- Job: closes the top of a field robot's hollow main beam, 200 mm wide and 200 mm deep.
- Sides: two 5 mm plates with inner faces 190 mm apart. The top must be level with their upper edges, because a 2 mm sheet roof lies over the last 370 mm.
- Ends: the opening is 2,145 mm long. In front it meets a 4 mm plate in the same plane, behind it an 8 mm one.
- Cables, on the centre line from the front end: four of 5 mm rise at 805 mm, one of 7 mm at 2,087 mm.
- A signal lamp stands over the second cable. Its two M5 screws come from above, 42 mm either side of the centre line. Nobody can reach inside once the beam is closed.
- Load: 25 kN of compression at the front end, fading toward the rear.
- Outdoors, in rain and dust. 40 a year.

This is a flat strip with a few holes, so it is laser-cut from 4 mm S235 and powder coated with the beam. It lies between the side plates, 190 mm wide, which brings its face level with their edges for the roof.

At the front end 25 kN on 190 × 4 mm is 33 MPa. A plate of that width held along both edges buckles only at about 340 MPa, so it needs no ribs. The weaker section at the first cable hole carries about 16 kN on 160 × 4 mm, or 25 MPa.

Both cable holes are 30 mm, round, and on the centre line. The first has room for a rubber grommet. The second has none, as the roof lies on the plate there and the lamp stands on the roof, so its 7 mm cable needs a protective sleeve where it passes the edge. The lamp's screws can't have loose nuts in a closed beam. Two 6.4 mm holes take M5 self-clinching nuts, pressed in from below before the plate is welded in.

The part in CadQuery (millimetres):

```python
"""Spine back. x = 0 is the beam's centre line; y runs to the rear, with the plate's front end at 700; z runs up, with its top at 1853."""

import cadquery as cq

WHEELBASE = 2920
PLATE = 4
CLINCH = {5: 6.4, 6: 8.7}
SPINE_WAY = 30
SPINE_HALF = 100
SIDE_T = 5
SPINE_TOP = 1853
POST = (250, 150, 5)
SPINE_END, SPINE_SEAM = WHEELBASE - POST[1] / 2, 700  # the seam is ground flush
TOWER_Y = 2787
TOWER_PITCH = 84
BOOM_Y = 1435
SADDLE_WAY = BOOM_Y + 70

TOWER_SCREWS = [(TOWER_PITCH / 2, TOWER_Y), (-TOWER_PITCH / 2, TOWER_Y)]
SPINE_GAP = SPINE_HALF - SIDE_T

result = (
    cq.Workplane("XY", origin=(0, SPINE_SEAM, SPINE_TOP - PLATE))
    .box(2 * SPINE_GAP, SPINE_END - SPINE_SEAM, PLATE, centered=(True, False, False))
    .faces(">Z")
    .workplane(origin=(0, 0, SPINE_TOP))
    .pushPoints([(0, SADDLE_WAY), (0, TOWER_Y)])
    .hole(SPINE_WAY)
    .pushPoints(TOWER_SCREWS)
    .hole(CLINCH[5])
)
```
